- Plain bearing for the drive rod of a cryopump's refrigerator. One sits below the crank and one above, 93.5 mm apart between centres; 2,400 a year in all.
- Rod: hardened and ground steel, 9.96 mm.
- Seats: 16 mm bores in aluminium, entered from below. The upper one leaves 12.05 mm of length under a rod seal, the lower one 12.2 mm between a shoulder and a plug.
- Motion: 24 mm stroke, 72 cycles a minute, for three years without service.
- Load: the crank pushes with up to 200 N as much as 12 mm off the rod's axis, and the two bearings take up that moment.
- Surroundings: pure dry helium near room temperature. No oil or grease, which would reach the cold end and freeze there.

Three years at 72 cycles a minute is 114 million cycles of 48 mm, or some 5,500 km of dry sliding. That decides the material: polyimide, which runs on ground steel without a lubricant. Its wear over that distance has to be tested.

The load is light. The moment of 200 N x 12 mm, shared by bearings 93.5 mm apart, gives 26 N on each. Over 10 x 12 mm that is 0.2 MPa. I use 12 mm of the length available, to keep the pressure low.

The outside is 16.04 mm, a press fit in the 16 mm seat. Pressing closes the bore, so it is reamed to 10.05 mm and ends near 10, about 0.04 mm over the rod. The last millimetre of the outside tapers to 15.4 mm and guides the bush into its seat.

It is turned and reamed from rod in one holding, so that bore and outside share an axis.

The model, in build123d:

```python
"""Bush."""

from collections import namedtuple
from build123d import *

Round = namedtuple("Round", "start outside inside", defaults=[()])  # steps up z: (diameter, length) or (diameter, length, end diameter)
BUSH_L = 12
BUSH = Round(0, [(16.04, BUSH_L - 1), (16.04, 1, 15.4)], [(10.05, BUSH_L)])  # the bore closes to 10 as it is pressed in


def outline(start, steps):
    """Corners (diameter, z) of a row of steps."""
    points = []
    for d, length, *taper in steps:
        points += [p for p in ((d, start), (taper[0] if taper else d, start + length)) if p not in points[-1:]]
        start += length
    return points


def revolved(points):
    with BuildPart() as body:
        with BuildSketch(Plane.XZ):
            Polygon(*points, align=None)
        revolve(axis=Axis.Z)
    return body.part


shape = BUSH

outside = [(d / 2, z) for d, z in outline(shape.start, shape.outside)]
inside = [(d / 2, z) for d, z in outline(shape.start, shape.inside)] or [(0, shape.start), (0, outside[-1][1])]

result = revolved(outside + inside[::-1])
```
